This is the smaller emblem of a souvenir keychain: a lobster at least 25 mm long, in bright colour with crisp outlines, that dangles among keys and coins in a damp pocket. Take the point it hangs from as the datum: a closed ring of 1.4 mm round wire, 8 mm outside, passes through there and must swing freely, and it can pull with 49 N. When the product lies on its card, the edge of another figure stands 8.7 mm to the left of that point and must not be covered; thickness is limited to 3.5 mm, and 10,000 are wanted each year.

Relief this fine, at 10,000 a year, points to zinc die casting, then copper and nickel plating and soft enamel. The plate is 3 mm thick and about 20 × 30 mm.

The eyelet sits in the hollow between the back and the left claw, where it adds nothing to the overall length or width. The claw reaches 3.2 mm left of the hole's centre, well inside the 8.7 mm. A solid web fills the hollow and ties the eyelet to both back and arm. The hole is 3 mm for the 1.4 mm wire. Most of the body lies to the right of the eyelet, so the lobster hangs aslant.

One sunk field, 0.3 mm deep, covers the face inside a raised rim. Lines 0.3 mm wide draw the shell, tail and claws, and the snout is left as solid metal. Legs and feelers are cells of their own, 0.5 mm wide, each with a raised line all round to keep its colour apart. The notch between the two prongs has a round end.

The model, in FreeCAD:

```python
"""Lobster."""

import math
import FreeCAD as App
import Part
from FreeCAD import Vector

THICK = 3
PARTING = THICK / 2  # the die parts in the middle of the edge
DRAFT = 2
CELL_DEPTH = 0.3
CELL_DRAFT = 20  # the flank of the die engraver's cutter
FLANK = CELL_DEPTH * math.tan(math.radians(CELL_DRAFT))
EDGE_R = 0.15
LINE = 0.3
RIM = 0.5  # from the outline to the cells; draft and edge radius leave a land as wide as a line
EYE_D, EYE_HOLE, EYE_R = 5.8, 3, 0.6
EYE_THICK, EYE_DRAFT = 2.4, 5
WEB_R = 0.4  # where the eyelet runs into its web
WEB_CORNER_R = 1  # the web's corners, buried in the plate
LOBSTER_WEB = (-1.5, -5, 4, 2.2)  # left, bottom, right, top; fills the hollow between eyelet, back and left arm
LOBSTER_OUTLINE = [  # corners as x, y, radius
    (2.2, -2.1, 0.6), (2.9, 3.7, 8), (5.7, 7.3, 12), (7.6, 9.3, 1.7),  # back
    (11.2, 7.5, 1), (11.5, 6.6, 0.7), (14.5, 5.1, 5.5), (15, 1.1, 0.4),  # tail
    (16.8, -0.2, 1), (16.2, -1.3, 0.8), (15.7, -2.1, 0.4), (16.8, -3.5, 0.8), (16.1, -4.9, 0.9),  # legs
    (12.7, -3.9, 0.4), (14, -6.6, 12), (14.6, -11, 12), (13.7, -15.5, 4.3), (8.6, -17.3, 3.5),  # right claw
    (5.5, -21, 2.7), (1.9, -21.1, 0.9), (4.8, -17.1, 0.7), (3.5, -13.6, 0.9),  # right prong and notch
    (1.7, -16.9, 4.5), (1.4, -20.3, 1.2), (-1.3, -20.3, 1.3), (-1.3, -15.4, 1.5),  # left prong
    (-3.5, -11.9, 8), (-2.5, -3.4, 4),  # left claw
]
SHELL_LINES = [
    # tail segments and fan
    [(6.5, 7.7), (8, 7.5), (9.1, 6.8), (9.7, 5.9)],
    [(5.3, 6.3), (7.2, 6.5), (8.4, 6.1), (9.3, 5.3)],
    [(4.2, 4.8), (5.9, 5.2), (7.6, 5.3), (9.2, 5.1)],
    [(11.2, 6.5), (9.8, 6), (9.2, 5), (8.9, 2.8), (8.7, 0.3), (8.3, -0.9), (7.7, -1.5)],
    [(9.7, 7.9), (10, 6.4), (10, 4.9), (9.9, 3.5)],
    [(10.1, 6.2), (10.9, 4.8), (11.1, 3.1)],
    [(11.1, 6.4), (11.7, 4.9), (12.3, 3.7), (12.5, 2.8)],
    [(9, 3.9), (9.7, 3.7), (10.2, 3.2), (11, 3.1), (11.7, 2.7), (12.5, 2.8), (13.4, 2.6), (14.5, 2.8)],
    # head shield
    [(2.4, -2), (3.2, -1.7), (3.5, -0.5), (3.8, 1.2), (5.4, 2), (7.1, 1.1), (7.7, -1), (7.6, -2.7), (7.3, -4.3), (6.3, -5.5), (5.1, -5.4)],
    [(2.5, -2), (2.6, -3.5), (2.9, -4.7), (3, -5.8)],
    # right arm, claw and finger
    [(8.3, -1), (9.6, -1.5), (10.8, -2), (11.2, -2.8)],
    [(7.5, -3.5), (8.1, -3.7), (8.6, -4.2)],
    [(12.9, -4.6), (11.9, -3.4), (10.9, -2.8), (9.8, -3.2), (8.5, -4.3), (7.6, -5.7), (7.4, -7.2), (8, -8.7)],
    [(8, -8.6), (8.8, -9), (9.6, -10.2), (9.9, -11.5), (9.5, -14.3), (9.2, -16), (8.5, -17.1)],
    [(8.2, -8.8), (7.1, -10.2), (6.1, -11.8), (5.4, -13.5), (5.6, -15.3)],
    [(5.7, -15.3), (6.7, -14.6), (7.4, -13.1), (8.6, -11.9), (9.8, -11)],
    # left arm, claw and finger
    [(-2.1, -4.9), (-1, -5.1), (-0.1, -5.7), (0.3, -7.3), (1.2, -9.2), (2.2, -10.6), (3.1, -12.6), (3, -13.5)],
    [(0, -5.7), (1, -4.9), (1.9, -4.4), (2.8, -4.3)],
    [(1, -2.7), (1.7, -3.3)],
    [(2.9, -13.4), (2, -12.7), (1.3, -12.2), (0.8, -11.6), (0.1, -11.5)],
    [(0.4, -7.7), (-0.5, -8.5), (-0.3, -10.1), (0.2, -11.9), (0.5, -13.3), (1, -14.8)],
    [(1.2, -12.1), (1, -12.8), (0.6, -13.5)],
    [(2.1, -12.8), (1.6, -13.8), (1.1, -15), (0.6, -15.8), (-0.3, -15.5), (-1.4, -14.8)],
]
LIMB_W = 0.5  # narrow cells, with a raised line all round
LIMBS = [
    [(3.4, -6.2), (2.8, -8), (2.2, -9.7)], [(4.9, -6), (5.5, -8.4), (6.1, -10.8)],  # feelers
    [(0.1, -16.2), (0.1, -18.8)], [(6.8, -15.1), (6.8, -16.5), (6.3, -17.8), (5.2, -19)],  # their tips
    [(9.3, 0.2), (10.3, 0.1), (11.1, -0.6), (11.9, -1.6), (13.4, -2.4), (14.7, -3.1)],  # legs
    [(11.4, 0.2), (12.8, 0.8)], [(12, -0.5), (13.8, -0.7)],
]
SNOUT = [(2.8, -4.9, 0.1), (3.7, -4.9, 0.2), (3.6, -3, 0.5), (4.9, -3.4, 0.7), (5.4, -5.9, 0.3), (4.7, -6.7, 0.2), (3.6, -6.7, 0.2), (3, -6, 0.2)]


def spline(points):
    """The edge along a smooth curve through the points."""
    curve = Part.BSplineCurve()
    curve.interpolate(points)
    return curve.toShape()


def band(points, top, floor):
    """A round-ended band along a curve through the points, as wide as given at the charm's face and at the cells' floor."""
    centre = spline([Vector(x, y, 0) for x, y in points])
    steps = [k / (2 * len(points)) for k in range(2 * len(points) + 1)]
    params = [centre.getParameterByLength(t * centre.Length) for t in steps]
    spots = [(centre.valueAt(u), centre.tangentAt(u)) for u in params]
    wires = []
    for z, half in ((THICK - CELL_DEPTH, floor / 2), (THICK, top / 2)):
        left = [p + Vector(-d.y * half, d.x * half, z) for p, d in spots]
        right = [p + Vector(d.y * half, -d.x * half, z) for p, d in spots]
        tail, head = (p + Vector(d.x * way, d.y * way, z) for (p, d), way in ((spots[0], -half), (spots[-1], half)))
        wires.append(Part.Wire([
            spline(left),
            Part.Arc(left[-1], head, right[-1]).toShape(),
            spline(right),
            Part.Arc(left[0], tail, right[0]).toShape(),
        ]))
    return Part.makeLoft(wires, True, True)


def ring(arcs, z, inset):
    """The closed wire at height z through the arcs, joined by straight lines and moved inwards by the inset.

    An arc is x, y, radius (negative where the outline is hollow) and the outward direction at its start and end.
    """
    points = [
        [Vector(x + (r - inset) * math.cos(a), y + (r - inset) * math.sin(a), z) for a in (start, (start + end) / 2, end)]
        for x, y, r, start, end in arcs
    ]
    edges = []
    for (first, middle, final), following in zip(points, points[1:] + points[:1]):
        edges.append(Part.Arc(first, middle, final).toShape())
        if final.distanceToPoint(following[0]) > 1e-6:
            edges.append(Part.LineSegment(final, following[0]).toShape())
    return Part.Wire(edges)


def sloped(arcs, low, high):
    """The solid with sloping walls between two levels of an outline, each given as z, inset."""
    return Part.makeLoft([ring(arcs, *low), ring(arcs, *high)], True, True)


def drafted(arcs, thick, angle, edge_r, hole=0):
    """A round-edged slab about the parting, drafted both ways from it, with a hole at the origin if wanted."""
    inset = thick / 2 * math.tan(math.radians(angle))
    slab = sloped(arcs, (PARTING, 0), (PARTING + thick / 2, inset))
    if hole:
        slab = slab.cut(Part.makeCone(hole / 2, hole / 2 + inset, thick / 2, Vector(0, 0, PARTING)))
    face = max(slab.Faces, key=lambda f: f.CenterOfMass.z)
    slab = slab.makeFillet(edge_r, face.Edges)
    return slab.fuse(slab.mirror(Vector(0, 0, PARTING), Vector(0, 0, 1)))


def eyelet(web):
    """A charm's eyelet, about the origin, in one with the web that ties it to the plate."""
    left, bottom, right, top = web
    c = WEB_CORNER_R
    reach = EYE_D / 2 + WEB_R
    upper = math.asin((top + WEB_R) / reach)
    lower = 2 * math.pi - math.acos((left - WEB_R) / reach)
    lug = [
        (left + c, bottom + c, c, math.pi, 1.5 * math.pi),
        (right - c, bottom + c, c, 1.5 * math.pi, 2 * math.pi),
        (right - c, top - c, c, 0, math.pi / 2),
        (reach * math.cos(upper), reach * math.sin(upper), -WEB_R, math.pi / 2, upper),
        (0, 0, EYE_D / 2, upper, lower),
        (reach * math.cos(lower), reach * math.sin(lower), -WEB_R, lower, math.pi),
    ]
    return drafted(lug, EYE_THICK, EYE_DRAFT, EYE_R, EYE_HOLE)


def rounded_polygon(corners):
    """The arcs of the outline within clockwise corners that are given as x, y, radius."""
    arcs = []
    for before, (x, y, r), after in zip(corners[-1:] + corners[:-1], corners, corners[1:] + corners[:1]):
        start = math.atan2(y - before[1], x - before[0]) + math.pi / 2
        end = math.atan2(after[1] - y, after[0] - x) + math.pi / 2
        turn = (end - start + math.pi) % (2 * math.pi) - math.pi
        r = math.copysign(r, -turn)
        reach = r / math.cos(turn / 2)
        middle = start + turn / 2
        arcs.append((x - reach * math.cos(middle), y - reach * math.sin(middle), r, start, start + turn))
    return arcs


outline = rounded_polygon(LOBSTER_OUTLINE)
floor_z = THICK - CELL_DEPTH
field = sloped(outline, (floor_z, RIM + FLANK), (THICK, RIM)).cut(
    sloped(rounded_polygon(SNOUT), (floor_z, -FLANK), (THICK, 0))
)
ridges = [(line, LINE) for line in SHELL_LINES] + [(limb, LIMB_W + 2 * LINE) for limb in LIMBS]
cells = field.cut([band(points, width, width + 2 * FLANK) for points, width in ridges])

lobster = drafted(outline, THICK, DRAFT, EDGE_R).fuse(eyelet(LOBSTER_WEB)).cut(cells)
limbs = [band(limb, LIMB_W, LIMB_W - 2 * FLANK) for limb in LIMBS]

result = lobster.cut(limbs).removeSplitter()
Part.show(result)
```
